- Couples two shaft halves end to end in the middle of a robot, so that one drive on the right half also turns the left flipper.
- Datum: the joint's middle, on the shaft axis.
- Both halves: 22 mm diameter, ends 0.2 from the middle. Each has a 6 mm parallel key, 32 long with round ends, centred 19 from the middle and standing 2.5 out of the shaft.
- Up to 80 Nm, both ways, where a slipping clutch limits it; slow turning, with blows.
- A gearhead, 52 across, runs parallel 46.25 away and overlaps the joint from 23 mm to the right of the middle.
- The sleeve must not creep along the shafts, and must slide on during assembly.
- Dry, inside a sealed hull. 40 a year.

All of one flipper's torque may pass here, so I start with the keys. 80 Nm at 11 mm radius is 7.3 kN. Each key has 26 mm of straight flank, 2.5 mm high, which gives 112 MPa. The load reverses with blows, so I take 7075 for its hard flanks.

The sleeve is 72 mm long and covers both keys to their ends. One keyway is broached right through, which keeps both halves in line with each other. The bore is 22.05 mm and slides on by hand.

Outside it measures 34 mm. That leaves 2.9 mm of wall at the keyway's corners; counted as a tube of that wall, torsion is 20 MPa. The gearhead still clears it by 3.25 mm.

Two M4 set screws, one on each shaft half and a quarter turn from the keyway, stop it creeping. Turning, broaching and tapping are the whole job.

CAD program (OpenSCAD, mm):

```openscad
// Shaft sleeve.

$fn = 96;

// DIN 6885 key for a 22 mm shaft
KEY_WIDTH = 6;
KEY_HUB_DEPTH = 2.8;

SHAFT_D = 22;
SLEEVE_D = 34;
SLEEVE_HALF = 36;
SLEEVE_KEY_X = 19;

BORE_D = SHAFT_D + 0.05;
CHAMFER = 0.5;
HOLE_D = 4;
eps = 0.01;

// Corners (radius, z) of the turned piece
module half_section() {
    ri = BORE_D / 2;
    ro = SLEEVE_D / 2;
    h = SLEEVE_HALF;
    c = CHAMFER;
    polygon([
        [ri + c, -h], [ro - c, -h],
        [ro, -h + c], [ro, h - c],
        [ro - c, h], [ri + c, h],
        [ri, h - c], [ri, -h + c]
    ]);
}

module keyway() {
    translate([0, -KEY_WIDTH / 2, -SLEEVE_HALF - eps])
        cube([SHAFT_D / 2 + KEY_HUB_DEPTH, KEY_WIDTH, 2 * (SLEEVE_HALF + eps)]);
}

difference() {
    rotate_extrude() half_section();
    keyway();
    for (z = [-SLEEVE_KEY_X, SLEEVE_KEY_X])
        translate([0, 0, z])
            rotate([-90, 0, 0])
                cylinder(d = HOLE_D, h = SLEEVE_D / 2 + eps);
}
```
